Inside a 38 mm pipe camera head, a ring of LEDs shines forward round the lens. This part holds the LED board and takes away its heat.

- Datum: the head's front face. Distances run back.
- Base: a spigot of 31.5 mm diameter, from 32 to 33.5 mm, with a flat shoulder behind it.
- Shell: screwed on last, turning over this part. Its bore is 34.2 mm, narrowing from 7 mm to 33.4 mm at 5 mm.
- Window: a ring, 33.3 mm outside, whose back lies at 5 mm.
- LED board: 31.4 mm outside, 21.4 mm inside, its back at 8 mm, 1.5 W. Two thin wires reach it from behind.
- Lens ring: a 15.9 mm spigot behind a 21 mm shoulder at 8 mm. It must be centred, and it passes on blows of 450 N.
- A weight of 27 mm diameter swings inside, from 12.4 mm back. Its two screw heads reach forward to 10.8 mm.
- 500 a year.

The wires must not twist when the shell is screwed on, so the LED board is carried from the base and not from the shell. A tube with a web across it does that. It is turned from 6061-T6, which conducts heat well.

The tube is 34 mm outside and 31.6 mm inside. The shell turns free over it, and inside it 2.3 mm are left round the swinging weight for the wires. Heat flows back through its 1.2 mm wall to the base: over 24 mm that costs under 2 degrees at 1.5 W.

The web is 2 mm thick and carries the board on its front. Its 16 mm hole centres the lens ring, whose shoulder rests on it. A 5 mm hole at one side lets the wires through. Even if the tube didn't stiffen the web's edge, a 450 N blow would put 450 x 7.8 / π = 1,117 N mm on the section through this hole, or 158 MPa, against about 275 MPa yield.

In front, the rim narrows to 33.2 mm to follow the shell, and ends at 5.1 mm. That leaves the window 0.1 mm of play, so it isn't pinched.

The model, in build123d:

```python
"""Heat sleeve. The head's front face is at z = 0 and Z points forward, so distances back from it are negative."""

import math
from build123d import *

SHELL_LIP = 1
WINDOW_SEAT = 33.4
WINDOW_T = 4
WINDOW_PLAY = 0.1
LENS_RING_SPIGOT = 16
WEB_AT = 8
WEB_T = 2
WEB_HOLE = (5, 13.2)
SHELL_BORE = 34.2
BASE_AT = 32
SPACER_BORE = 31.6
LOW = (Align.CENTER, Align.CENTER, Align.MIN)


def broken(profile):
    """An outline of (r, z) or (r, z, chamfer) corners, with its chamfers drawn."""
    out = []
    for before, corner, after in zip(profile[-1:] + profile[:-1], profile, profile[1:] + profile[:1]):
        if len(corner) == 2:
            out.append(corner)
            continue
        for other in (before, after):
            share = corner[2] / math.dist(corner[:2], other[:2])
            out.append(tuple(corner[i] + (other[i] - corner[i]) * share for i in (0, 1)))
    return out


def turned(profile):
    with BuildPart() as piece:
        with BuildSketch(Plane.XZ):
            Polygon(*broken(profile), align=None)
        revolve(axis=Axis.Z)
    return piece.part


THREAD_AT = (BASE_AT + 1.5, BASE_AT + 7.5)
WINDOW_REST = SHELL_LIP + WINDOW_T + WINDOW_PLAY
WEB_BACK = WEB_AT + WEB_T
SPACER_D, SPACER_RIM = SHELL_BORE - 0.2, WINDOW_SEAT - 0.2
SPACER_PROFILE = [(SPACER_BORE / 2, -THREAD_AT[0]), (SPACER_D / 2, -THREAD_AT[0]), (SPACER_D / 2, -WEB_BACK), (SPACER_RIM / 2, -WEB_AT), (SPACER_RIM / 2, -WINDOW_REST), (SPACER_BORE / 2, -WINDOW_REST),
                  (SPACER_BORE / 2, -WEB_AT), (LENS_RING_SPIGOT / 2, -WEB_AT), (LENS_RING_SPIGOT / 2, -WEB_BACK), (SPACER_BORE / 2, -WEB_BACK)]

with BuildPart() as sleeve:
    add(turned(SPACER_PROFILE))
    with Locations((0, WEB_HOLE[1], -WEB_BACK)):
        Cylinder(WEB_HOLE[0] / 2, WEB_T, align=LOW, mode=Mode.SUBTRACT)

result = sleeve.part
```
